Design the driven pulley of a robot's waist drive. It sits on a hollow reducer shaft of 38 mm diameter, against a 40 mm shoulder; the shaft has a 4 mm key, 10 mm long with round ends, and a circlip groove that starts 12 mm from the shoulder. An HTD 3M belt, 9 mm wide, comes from a 36-tooth motor pulley 48.7 mm away and must be slowed 1.5 times. The motor pulley guides the belt's edge on the side away from the shoulder, 12 mm from it, and the belt is fitted from the shaft's free end after this pulley is in place. Peak torque here is 5.7 N m at up to 2,800 rpm, in a closed, dry housing. We make 1,000 a year.

Slowing 36 teeth by 1.5 takes 54, which makes the pulley 50.8 mm over the teeth. The key's slot then leaves about 3.3 mm of metal under the tooth roots, and 3.2 mm under the relief beside the rim.

I turn it from 6061, because this wheel spins at 2,800 rpm and its inertia counts against the motor. The grooves are milled and the keyway is broached. Aluminium is strong enough at the key: 5.7 N m at 19 mm radius is 300 N, on 6 x 1.6 mm of flat key side, or 31 MPa.

The 12 mm between shoulder and circlip is split into a 1.5 mm rim, a 1.5 mm relief and 9 mm of teeth. The belt runs over the last two, 10.5 mm together, which gives it 1.5 mm of float. There is one rim only, 54.8 mm across and on the shoulder side. The motor pulley guards the other edge, and the open side lets the belt slide on past the circlip. The rim flares away from the teeth, so that it does not scrape the belt.

The relief is turned 1.3 mm deep, just below the tooth roots, and lets the cutter run out. That cutter is an end mill of the groove's form, 2.6 mm across and pointed at the axis; a disc cutter or a hob would hit the rim. Without the relief the grooves would end square against the rim, which stands 2 mm above the teeth, and the cutter would get to full depth only about 1.3 mm away from it. The belt can float right up to the rim, and its teeth would climb on what is left there. Over the relief they hang free, and at least 7.2 of their 9 mm still bear. That is enough: 30 teeth are in mesh here and only 16 on the motor pulley, so each is still loaded less here than there.

CAD program (CadQuery, mm):

```python
"""Waist gear pulley. z = 0 is the rim's face toward the belt, 1.5 mm from the shaft's shoulder, and z points to the shaft's free end."""

import math
import cadquery as cq

LEAD_IN = 0.5
EDGE = 0.3
KEY = 4  # DIN 6885 A, side; the hollow shaft takes a small one
BELT_PITCH = 3
BELT_CORD = 0.38
BELT_WIDTH = 9
BELT_FLOAT = 1.5
GROOVE_R, GROOVE_DEPTH, TOOTH_R, PULLEY_RIM, RIM_FLARE = 1, 1.2, 0.3, 1.5, 0.4
RIM_RELIEF = (1.5, 1.3)  # width, depth: here the cutter of the grooves runs out before the rim


def pulley_radius(teeth):
    return teeth * BELT_PITCH / (2 * math.pi) - BELT_CORD


def tooth_tip(teeth):
    """The centres of a groove on the x axis and of the rounded tooth tip beside it."""
    r = pulley_radius(teeth)
    groove, tip, apart = r - GROOVE_DEPTH + GROOVE_R, r - TOOTH_R, GROOVE_R + TOOTH_R
    angle = math.acos((groove ** 2 + tip ** 2 - apart ** 2) / (2 * groove * tip))
    return cq.Vector(groove, 0), cq.Vector(tip * math.cos(angle), tip * math.sin(angle))


teeth, bore, face = 54, 38, BELT_WIDTH + BELT_FLOAT
r, (centre, tip) = pulley_radius(teeth), tooth_tip(teeth)
back, relief, floor = -PULLEY_RIM, RIM_RELIEF[0], r - RIM_RELIEF[1]
keyway_top = bore / 2 + 0.4 * KEY + 0.2

wheel = (
    cq.Workplane("XZ")
    .polyline([
        (bore / 2, back + EDGE),
        (bore / 2 + EDGE, back),
        (r + 2 - EDGE, back),
        (r + 2, back + EDGE),
        (r + 2, -RIM_FLARE),
        (r, 0),
        (floor, 0),
        (floor, relief),
        (r - EDGE, relief),
        (r, relief + EDGE),
        (r, face - LEAD_IN),
        (r - LEAD_IN, face),
        (bore / 2 + EDGE, face),
        (bore / 2, face - EDGE),
    ])
    .close()
    .revolve(360, (0, 0), (0, 1))
)

crest, flank = tip.normalized() * r, centre + (tip - centre).normalized() * GROOVE_R
middle = tip + ((flank - tip).normalized() + (crest - tip).normalized()).normalized() * TOOTH_R
groove = (
    cq.Workplane("XY", origin=(0, 0, relief / 2))  # the grooves start in the relief
    .moveTo(crest.x, -crest.y)
    .threePointArc((middle.x, -middle.y), (flank.x, -flank.y))
    .threePointArc((r - GROOVE_DEPTH, 0), (flank.x, flank.y))
    .threePointArc((middle.x, middle.y), (crest.x, crest.y))
    .lineTo(r + 1, crest.y)
    .lineTo(r + 1, -crest.y)
    .close()
    .extrude(face)
    .val()
)
grooves = cq.Workplane("XY").polarArray(0, 0, 360, teeth).eachpoint(lambda loc: groove.moved(loc))

keyway = cq.Workplane("XY", origin=(0, 0, back)).box(
    keyway_top, KEY, face - back, centered=(False, True, False)
)

result = wheel.cut(grooves).cut(keyway)
```
